- Centres and holds the free end of a drive axle's 42 mm tube on a 6.35 mm steel side plate. The plate's own hole is 43 mm and doesn't locate the tube.
- It sits on the plate's inner face. Four M8 x 20 bolts come through the plate from outside, on an 80 mm circle, at 70, 160, 250 and 340 degrees.
- The tube must slide in lengthwise at assembly.
- Room: the side plate's nearest edge is 58 mm from the tube's axis.
- Load: 1.4 kN radially, when one wheel carries the whole rear axle.
- Slurry splashes it.
- Needed: 40 a year.

The collar does two things: it centres the tube, and it gives the bolts a thread where no hand reaches a nut easily.

A bore of 42.1 mm leaves 0.1 mm for the tube to slide in. Over about 11 mm of contact, 1.4 kN presses with 3 MPa, so aluminium is hard enough. The thickness comes from the threads: 12 mm gives M8 one and a half diameters in 6061. The 20 mm bolts pass right through it.

An outside diameter of 100 mm leaves 6 mm outside the threads and stays 8 mm inside the side plate's edge. The ring is turned from tube, parted off and tapped in a jig. Chamfers of 0.5 mm lead the axle tube in, and the ring is anodised. Slurry must still be rinsed off, as alkali attacks anodising.

CAD program (build123d, mm):

```python
"""Axle collar."""

from math import cos, radians, sin
from build123d import *

AXLE_TUBE = 42
CASE_BOLTS = [(40 * cos(radians(a)), 40 * sin(radians(a))) for a in (70, 160, 250, 340)]
Z = Vector(0, 0, 1)
DOWN = (Align.CENTER, Align.CENTER, Align.MAX)


def aim(spot, way):
    """A place at spot whose z points that way."""
    return Location(Plane(spot, z_dir=way))


def holes(d, depth, way, *spots):
    """Holes in a face that looks that way."""
    with Locations(*[aim(s, way) for s in spots]):
        Cylinder(d / 2, depth, align=DOWN, mode=Mode.SUBTRACT)


def outline(corners, r=0, plane=Plane.XY):
    """A polygon with corners rounded by r, or by a corner's third number."""
    with BuildSketch(plane) as sketch:
        with BuildLine():
            Polyline(*[c[:2] for c in corners], close=True)
        make_face()
        for c in corners:
            if radius := c[2] if len(c) > 2 else r:
                fillet(sketch.vertices().sort_by_distance((*c[:2], 0))[0], radius)
    return sketch.sketch


def turned(profile):
    """A solid of revolution about z through the points (r, z)."""
    revolve(outline(profile, plane=Plane.XZ), Axis.Z)


COLLAR_T = 12
COLLAR = [(AXLE_TUBE / 2 + 0.55, 0), (49.5, 0), (50, 0.5), (50, COLLAR_T - 0.5), (49.5, COLLAR_T), (AXLE_TUBE / 2 + 0.55, COLLAR_T), (AXLE_TUBE / 2 + 0.05, COLLAR_T - 0.5), (AXLE_TUBE / 2 + 0.05, 0.5)]

with BuildPart() as collar:
    turned(COLLAR)
    holes(8, COLLAR_T, -Z, *[(x, y, 0) for x, y in CASE_BOLTS])

result = collar.part
```
